A small lift's two guide rails must stand parallel, but the tower that carries them is a welded, painted frame that we don't machine. Design what goes between.

Datum: centreline and the chassis floor's top, on which the part may stand.

- Tower: flat 8 mm plate, Ø9 holes at x ±82, heights 40, 180, 320 and 480; screws from the tower's side.
- Rails: size 20, 400 long, centred at x ±50, height 213; seven M5 screws each, 60 apart.
- A strut Ø40 and a spring Ø58 pass through on the centreline, between heights 90 and 475.
- A travel stop is held by an M10 screw at height 60.
- Width up to 220.

A cabinet being steered twists the rails with up to 2.2 kN m about the vertical. Dry, indoors. 60 a year.

Accuracy belongs in a loose plate that fits on the mill, not in the weldment. It is laser-cut from 16 mm 6061-T6, 200 × 530 mm, then milled, tapped and anodised.

- Two seats, 20.1 mm wide and 1 mm deep, set the rails parallel in one clamping. They run 8 mm past each rail end, so the cutter's 6.5 mm corner radii stay clear of the rail. Each rail is pressed against its seat's outer edge while it is screwed down, as the 0.1 mm of play would let it lie askew.
- The twist becomes a push and pull of 2,200 / 0.1 = 22 kN between the rails. Fifteen millimetres of metal remain under the seats, so each M5 screw can have 11 mm of thread, over twice its diameter. That suits aluminium.
- The central opening is 68 mm wide, from height 85 to 505. The spring passes with 5 mm a side, and about 6 mm of land remains beside each rail.
- Eight M8 threads at the edges take the tower's screws, which keeps the rail side free of heads. They could also bend the plate to an uneven tower: closing a gap of half a millimetre at one screw takes about 2 kN, and an M8 pulls with some 15 kN. So any gap behind the plate is shimmed at the screws before they are tightened.

The model, in build123d:

```python
"""Rail plate. It stands on the floor and is screwed to the tower with the whole lift on it.

The floor's top, from which the brief counts heights, lies at z = 130 here. The tower's face is y = 0, and the rails are on the +y side.
"""

from build123d import *

SKIRT_Z = 126
FLOOR_T = 4
FLOOR_Z = SKIRT_Z + FLOOR_T
RAIL_X = 50
RAIL_Z = 343
RAIL_L = 400
RAIL_PITCH = 60
RAIL_HOLES = 7
RAIL_SEAT = 1
RAIL_SEAT_W, RAIL_SEAT_L, RAIL_SEAT_R = 20.1, RAIL_L + 16, 6.5
SLIDE_T, RAIL_PLATE_HALF, RAIL_PLATE_TOP = 16, 100, 660  # thickness, half width, and z of the top edge
RAIL_PLATE_SCREWS = [(side * 82, z) for side in (-1, 1) for z in (170, 310, 450, 610)]
FLOAT_STOP_Z = 190
STRUT_WAY = (34, 215, 635)
SIDES = (-1, 1)
CUT = Mode.SUBTRACT


def window(u0, v0, u1, v1, radius=0):
    with BuildSketch() as shape:
        with Locations(((u0 + u1) / 2, (v0 + v1) / 2)):
            Rectangle(abs(u1 - u0), abs(v1 - v0))
        if radius:
            fillet(shape.vertices(), radius)
    return shape.sketch


def discs(diameter, places):
    with BuildSketch() as shape:
        with Locations(*places):
            Circle(diameter / 2)
    return shape.sketch


RAIL_BOLT_Z = [(k - (RAIL_HOLES - 1) / 2) * RAIL_PITCH for k in range(RAIL_HOLES)]
RAIL_BOLTS = [(side * RAIL_X, RAIL_Z + z) for side in SIDES for z in RAIL_BOLT_Z]


def strut_way():
    """The opening in the tower and the rail plate through which the strut and the pitch spring ride."""
    half, foot, top = STRUT_WAY
    return window(-half, foot, half, top, 15)


with BuildPart() as plate:
    with BuildSketch(Plane.XZ):
        add(window(-RAIL_PLATE_HALF, FLOOR_Z, RAIL_PLATE_HALF, RAIL_PLATE_TOP, 5))
        add(strut_way(), mode=CUT)
        add(discs(8, RAIL_PLATE_SCREWS), mode=CUT)
        add(discs(5, RAIL_BOLTS), mode=CUT)
        add(discs(10, [(0, FLOAT_STOP_Z)]), mode=CUT)
    extrude(amount=-SLIDE_T)
    with BuildSketch(Plane.XZ.offset(-SLIDE_T)):  # milled seats for the size 20 rails
        with Locations(*[(side * RAIL_X, RAIL_Z) for side in SIDES]):
            RectangleRounded(RAIL_SEAT_W, RAIL_SEAT_L, RAIL_SEAT_R)
    extrude(amount=RAIL_SEAT, mode=CUT)

result = plate.part
```
